A handwheel turns this worm, which swings a valve's stem through 90 degrees by a toothed segment.

- Segment: unhardened ductile iron, 37 teeth to the full circle, pitch 6.305 mm, pitch radius 37.13 mm, 20 degree flanks. Its axis is vertical, 49.13 mm from the worm's, on the right as seen from the handwheel.
- Clockwise at the handwheel must turn the segment clockwise as seen from above.
- A stroke takes at most 12 turns, and at least 10 seconds at 40 turns a minute.
- The stem must not drive the worm back.
- An 11.95 mm shaft slides through from the handwheel's side once the worm lies in place. It drives the worm, which fixes it lengthways. The handwheel overhangs.
- Thrust washers at both ends stand 34.2 mm apart.
- Room around the axis: 30 mm diameter.
- Worst case: 16.6 Nm and 6.7 kN of thrust, in grease.
- Make 4,000 a year.

The number of starts settles most of the brief. One start gives 37 / 4 = 9.25 turns, or 14 seconds at 40 turns a minute; two would take only 7. One start also keeps the lead angle at 4.8 degrees, from 6.305 / (π × 24) = 0.084. The gear then holds as long as friction stays above about 0.08. The thread is left-handed, so that clockwise turns the segment clockwise.

The flanks slide on iron under load, so I use 16MnCr5, case-hardened for a hard skin over a tough core. The worm is turned from bar, drilled, hardened and ground.

The thread is 28 mm across and leaves 1 mm all round. The plain collars are 18.8 mm, just under the 19 mm root, so the thread tool runs out freely. The length of 34 mm leaves 0.2 mm of end play.

A 4 mm cross pin joins worm and shaft. Its hole is in the collar away from the handwheel, where the shaft bends least. The bore is chamfered at the other end, where the shaft enters.

The model, in CadQuery:

```python
"""Worm. Its axis, level when fitted, is z here, counted from mid-length; the handwheel is towards +z, the segment towards +y."""

import cadquery as cq
from math import asin, cos, pi, radians, tan

OPENING = 22
LEAD_IN = 1
LEAD_IN_R = LEAD_IN * tan(radians(30))
MODULE = 2
TEETH = 37
PRESSURE_ANGLE = 20
WORM_D = 24
LEAD_ANGLE = asin(MODULE / WORM_D)
LEAD = pi * MODULE / cos(LEAD_ANGLE)
WORM_L, THREAD_L, WORM_COLLAR_D, WORM_PIN_X = 34, 20, 18.8, -13  # pinned at the far end, where the shaft bends least
INPUT_D = 12
PIN_D = 4


def turned(*points):
    """The solid of an (r, z) outline about z."""
    return cq.Workplane("XZ").polyline(points).close().revolve(360, (0, 0, 0), (0, 1, 0))


GROOVE_AT = ((OPENING - 270) * TEETH / 360 % 1) * LEAD


def worm_outline():
    c, tip, end, thread = WORM_COLLAR_D / 2, WORM_D / 2 + MODULE, WORM_L / 2, THREAD_L / 2
    half = [(tip, thread - 1.5), (c, thread), (c, end - 0.5), (c - 0.5, end)]
    return [(r, -z) for r, z in half[::-1]] + half


def half(r):
    return LEAD / 4 + (r - WORM_D / 2) * tan(radians(PRESSURE_ANGLE))


root, out = WORM_D / 2 - 1.25 * MODULE, WORM_D / 2 + MODULE + 0.2
turn = (
    cq.Workplane("XZ")
    .polyline([(root, -half(root)), (out, -half(out)), (out, half(out)), (root, half(root))])
    .close()
    .sweep(cq.Wire.makeHelix(LEAD, LEAD, WORM_D / 2, lefthand=True), isFrenet=True)
    .rotate((0, 0, 0), (0, 0, 1), 90)
)

worm = turned(
    (INPUT_D / 2, -WORM_L / 2),
    *worm_outline(),
    (INPUT_D / 2 + LEAD_IN_R, WORM_L / 2),
    (INPUT_D / 2, WORM_L / 2 - LEAD_IN),
)
for k in range(-3, 2):
    worm = worm.cut(turn.translate((0, 0, GROOVE_AT + k * LEAD)))

pin_hole = cq.Workplane("YZ", origin=(0, 0, WORM_PIN_X)).circle(PIN_D / 2).extrude(WORM_D, both=True)
worm = worm.cut(pin_hole)

result = worm
```
